A robotic lawn mower navigates by a LiDAR of 210 g and a camera of 30 g, and this part must hold the two at a fixed distance from each other, with a 30 g antenna beside them, inside a closed dome that shakes as the mower drives. With the origin at its middle and y aft, it rests on a flat floor, which is sunk under the sensors' screws and has pilot holes for 2.9 mm screws at (±42, 14) and (±42, 28); the LiDAR, 62 x 38 mm, has M3 threads in its foot at (-38, -13) and (6, -13), the camera, 22 x 20 mm, at (29, -20) and (39, -20), and the antenna's 25 x 20 mm foot sticks on at (0, 17). Posts 12 mm across at (±56, 4) limit the width, the space from y -36 to 38 is free, and 60,000 are needed a year.

What matters here is the distance between two sets of holes. A flat plate keeps it best, since there is no bend to vary. I blank it from 5052-H32 aluminium, 96 x 70 x 2 mm, in a compound die that pierces all eight holes and cuts the outline in one stroke. The spacing then comes from the tool and not from how the strip was fed.

The size follows from the three feet that stand on it: the LiDAR's reaches x -47 and the camera's x 45, and the 48 mm half width still clears the posts by 2 mm. The corners have a 5 mm radius.

All holes are 3.4 mm, which passes both the M3 and the 2.9 mm screws with one punch size. The plate weighs about 36 g, little beside the 270 g that it carries.

CAD program (FreeCAD, mm):

```python
"""Sensor bracket."""

import FreeCAD as App
import Part
from FreeCAD import Vector

SMALL_CLEAR = 3.4
BRACKET, BRACKET_Y, BRACKET_SCREWS = (96, 70, 2), -12, [(42, 14), (42, 28)]
LIDAR = (-16, -25)
CAMERA = (34, -32)


def both_sides(half):
    """A +x half, and its mirror image back to the start."""
    return [*half, *((-p[0], *p[1:]) for p in reversed(half) if p[0])]


def moved(corners, x=0, y=0):
    return [(p[0] + x, p[1] + y, *p[2:]) for p in corners]


def holes(spots, d, floor, mouth):
    return [Part.makeCylinder(d / 2, mouth - floor, Vector(x, y, floor)) for x, y in spots]


def sensor_screws():
    """Two under the LiDAR and two under the camera."""
    return [(LIDAR[0] - 22, LIDAR[1]), (LIDAR[0] + 22, LIDAR[1]), (CAMERA[0] - 5, CAMERA[1]), (CAMERA[0] + 5, CAMERA[1])]


BRACKET_HOLES = [*both_sides(BRACKET_SCREWS), *moved(sensor_screws(), 0, -BRACKET_Y)]

bracket = Part.makeBox(*BRACKET, Vector(-BRACKET[0] / 2, -BRACKET[1] / 2, 0))
upright = [e for e in bracket.Edges if abs(e.CenterOfMass.z - BRACKET[2] / 2) < 1e-6]
bracket = bracket.makeFillet(5, upright)
bracket = bracket.cut(holes(BRACKET_HOLES, SMALL_CLEAR, 0, BRACKET[2]))

result = bracket
Part.show(result)
```
